Design the jaw of a three-armed gear puller; 30,000 are needed a year. It hooks behind a gear or pulley and hangs on one bolt between two straps.

Taking that bolt as datum, with the working hook below:

- Bolt 10 mm; straps 15 mm apart inside, with ends of 14.5 mm radius
- Two settings by moving the bolt: gripping face at most 160 mm below it, or at least 170 mm
- A second hook at the other end, facing the opposite way, for use with the jaw turned round
- A steel fulcrum 15 mm wide bears on the inner side, 75 to 88 mm above the bolt, in either setting
- The unused bolt position must not foul the straps as the jaw swings
- Free space under the gripped part, within its outline: 15 mm
- The jaw leans up to 11 degrees either way
- Hook load 3.3 kN in use and 10.5 kN in overload, anywhere on the hook; the overload bends the jaw by up to 580 N m near the bolt
- Oily or damp surroundings

Bending decides the jaw. Its 12 mm shank has a section modulus of about 1,400 mm³ below the bolt, so 580 N m gives about 410 MPa. I use 42CrMo4, drop forged flat and hardened to about 42 HRC, then chrome plated. Steel this hard, with a tensile strength of about 1,350 MPa, takes up hydrogen in the plating bath and a hook could later crack under load, so I have the jaws baked at about 200 °C for 14 hours, starting within four hours of plating. That is well below the tempering temperature, so they stay as hard.

Two holes, 50 mm apart, put the long hook's face 142 or 191 mm below the bolt. The lower boss has an 18 mm land, 15 mm thick, that fills the gap between the straps. Outside it, and on the upper boss, the thickness is 14.5 mm, so the upper boss, when spare, swings through with 0.25 mm a side. The lower one, when spare, hangs below the straps.

The shank flares to 24 mm at both hooks. Each toe is 14 mm long and wedge shaped. The long hook's toe is about 10 mm deep at the root, and needs about 13 mm under the part when the jaw leans fully inward. The short hook's is about 9 mm deep; with the overload at its very edge, it reaches about 540 MPa.

The forging has 5 degrees of draft from a middle parting, 10 on the bosses, and 2 mm deep panels that save weight. Bosses, hook sides and gripping faces are milled.

The part in CadQuery (millimetres):

```python
"""Jaw, forged in 42CrMo4, hardened to 42 HRC, chrome plated and then baked to drive out hydrogen."""

import math

import cadquery as cq

DRAFT = 5
EDGE_R, ROOT_R = 2, 3
STOCK = 1  # on the faces that are machined
PIVOT_D, PIVOT_CHAMFER = 10.3, 1  # the holes in straps and jaws
GAP = 15  # between the straps: the thickness of a jaw at its lower pivot
JAW_HOLES = [(0, 0), (-8.5, 49)]
JAW_T, HOOK_T = 12, 24
BOSS_D, BOSS_DRAFT, BOSS_EDGE_R = 25, 10, 1.5
BOSS_T = GAP - 0.5  # the spare boss swings in between the straps
LAND_D = 18  # on the lower boss, as thick as the gap between the straps; it stays outside the straps when that boss is the spare one
JAW_OUTLINE = [  # x, y and corner radius, as forged at the parting
    (-13, 143, 10), (-28.5, 81, 200), (-5.5, -57, 340), (-13.5, -135, 3), (-17, -141, 3),
    (-33, -139.5, 3.3), (-33, -146.5, 3.3), (2.5, -161, 10), (26.5, -64, 290), (-1.5, 87, 170),
    (2.5, 121, 3), (6, 126.5, 3), (21, 124.5, 3.3), (21, 131.5, 3.3),
]
TOES = [(-31, -142, 176), (19.5, 127, -4)]  # x, y and heading at the front edge of each gripping face
TOE_L, TOE_ROOT_R, TOE_EDGE_R = 14, 3.2, 0.8
FLARES = (-139, 121)  # the y at which the hooks reach their full thickness
FLARE_R, FLARE_SKEW = 36, -6
PANELS = [(FLARES[0], JAW_HOLES[0][1]), (JAW_HOLES[1][1], FLARES[1])]  # from y to y
PANEL_RIM, PANEL_DEPTH, PANEL_SLOPE, PANEL_R = 4.5, 2, 50, 4
PANEL_ENDS, PANEL_RAMP_R = (-118, 100), 16  # the y at which the floors have swept up to the face


def rounded_polygon(corners):
    """A closed outline from the x, y and radius of each corner."""
    outline = cq.Workplane("XY")
    for i, (x, y, radius) in enumerate(corners):
        corner = cq.Vector(x, y, 0)
        before, after = (
            (cq.Vector(*corners[j][:2], 0) - corner).normalized() for j in (i - 1, (i + 1) % len(corners))
        )
        half_angle = before.getAngle(after) / 2
        start = corner + before * (radius / math.tan(half_angle))
        end = corner + after * (radius / math.tan(half_angle))
        middle = corner + (before + after).normalized() * (radius / math.sin(half_angle) - radius)
        outline = outline.lineTo(start.x, start.y) if i else outline.moveTo(start.x, start.y)
        outline = outline.threePointArc((middle.x, middle.y), (end.x, end.y))
    return outline.close()


def upper_rim(half):
    """The edges of a half forging where its drafted walls meet its top."""
    walls = half.faces().filter(lambda f: 0 < f.normalAt().z < 0.5).edges().vals()
    top = half.faces().filter(lambda f: f.normalAt().z > 0.5)
    return top.edges().filter(lambda e: any(e.isSame(w) for w in walls))


def scoop(floor, rise, radius, ends):
    """A cutter across the jaw: level at the floor, it sweeps up by the radius and has risen so far at both ends."""
    run = math.sqrt(radius**2 - (radius - rise) ** 2)
    return (
        cq.Workplane("YZ")
        .center(sum(ends) / 2, floor + radius)
        .slot2D(ends[1] - ends[0] - 2 * run + 2 * radius, 2 * radius)
        .extrude(2 * BOSS_D, both=True)
        .rotate((0, 0, 0), (0, 0, 1), FLARE_SKEW)
    )


def make_jaw_forging():
    hook_z, boss_z = HOOK_T / 2 + STOCK, GAP / 2 + STOCK
    flares = scoop(JAW_T / 2, (HOOK_T - JAW_T) / 2, FLARE_R, FLARES)
    ramps = scoop(JAW_T / 2 - PANEL_DEPTH, PANEL_DEPTH, PANEL_RAMP_R, PANEL_ENDS)

    height = boss_z - JAW_T / 4
    boss = (
        cq.Workplane("XY", origin=(0, 0, JAW_T / 4))
        .circle(BOSS_D / 2 + height * math.tan(math.radians(BOSS_DRAFT)))
        .extrude(height, taper=BOSS_DRAFT)
    )
    boss = upper_rim(boss).fillet(BOSS_EDGE_R)

    outline = rounded_polygon(JAW_OUTLINE)
    outline_face = cq.Face.makeFromWires(outline.val())
    jaw = outline.extrude(hook_z, taper=DRAFT)

    # The thinner shank flares into both hooks
    skew = math.radians(FLARE_SKEW)
    across = cq.selectors.ParallelDirSelector(cq.Vector(math.cos(skew), math.sin(skew), 0))
    jaw = jaw.cut(flares).faces(">Z").edges(across).fillet(ROOT_R)
    jaw = upper_rim(jaw).fillet(EDGE_R)

    # A sunken panel in each arm
    for start, end in PANELS:
        band = (
            cq.Workplane("XY")
            .transformed(rotate=(0, 0, FLARE_SKEW), offset=(0, (start + end) / 2, 0))
            .rect(4 * BOSS_D, end - start + 2 * PANEL_RIM)
            .val()
        )
        arm = outline_face.intersect(cq.Face.makeFromWires(band)).Faces()[0].outerWire()
        rim = arm.offset2D(-PANEL_RIM - PANEL_R)[0].offset2D(PANEL_R)[0]
        floor = rim.offset2D(-PANEL_DEPTH * math.tan(math.radians(PANEL_SLOPE)), "intersection")[0]
        panel = cq.Solid.makeLoft([
            rim.translate(cq.Vector(0, 0, JAW_T / 2)),
            floor.translate(cq.Vector(0, 0, JAW_T / 2 - PANEL_DEPTH)),
        ])
        panel = cq.Workplane(obj=panel).faces("<Z").edges().fillet(ROOT_R)
        jaw = jaw.cut(panel.intersect(ramps))

    for x, y in JAW_HOLES:
        jaw = jaw.union(boss.translate((x, y, 0)))
    return jaw.mirror("XY", union=True)


clear, land_h = 2 * TOE_ROOT_R, (GAP - BOSS_T) / 2

# The sides of the hooks and the bosses are faced, the pivots drilled and chamfered
jaw = make_jaw_forging().intersect(cq.Workplane("XY").box(400, 400, HOOK_T))
for side in (1, -1):
    boss_face = cq.Plane(origin=(0, 0, side * BOSS_T / 2))
    facing = cq.Workplane(boss_face).pushPoints(JAW_HOLES).circle(0.75 * BOSS_D).extrude(side * 2 * STOCK)
    land = cq.Workplane(boss_face).pushPoints(JAW_HOLES[:1]).circle(LAND_D / 2).extrude(side * land_h)
    jaw = jaw.cut(facing).union(land)
pivots = cq.Workplane("XY").pushPoints(JAW_HOLES).circle(PIVOT_D / 2).extrude(HOOK_T, both=True)
jaw = (
    jaw.cut(pivots)
    .edges("%CIRCLE")
    .filter(lambda e: abs(e.radius() - PIVOT_D / 2) < 1e-4)
    .chamfer(PIVOT_CHAMFER)
)

# The gripping face and the front of each toe are milled square
toe_cut = (
    cq.Workplane("XY")
    .moveTo(0, TOE_L - TOE_ROOT_R)
    .lineTo(0, TOE_EDGE_R)
    .tangentArcPoint((-TOE_EDGE_R, -TOE_EDGE_R))
    .lineTo(TOE_ROOT_R - TOE_L, 0)
    .tangentArcPoint((0, -clear))
    .lineTo(TOE_ROOT_R, -clear)
    .tangentArcPoint((TOE_ROOT_R, TOE_ROOT_R))
    .lineTo(clear, TOE_L - TOE_ROOT_R)
    .close()
    .extrude(HOOK_T, both=True)
)
for x, y, heading in TOES:
    jaw = jaw.cut(toe_cut.rotate((0, 0, 0), (0, 0, 1), heading).translate((x, y, 0)))

result = jaw
```
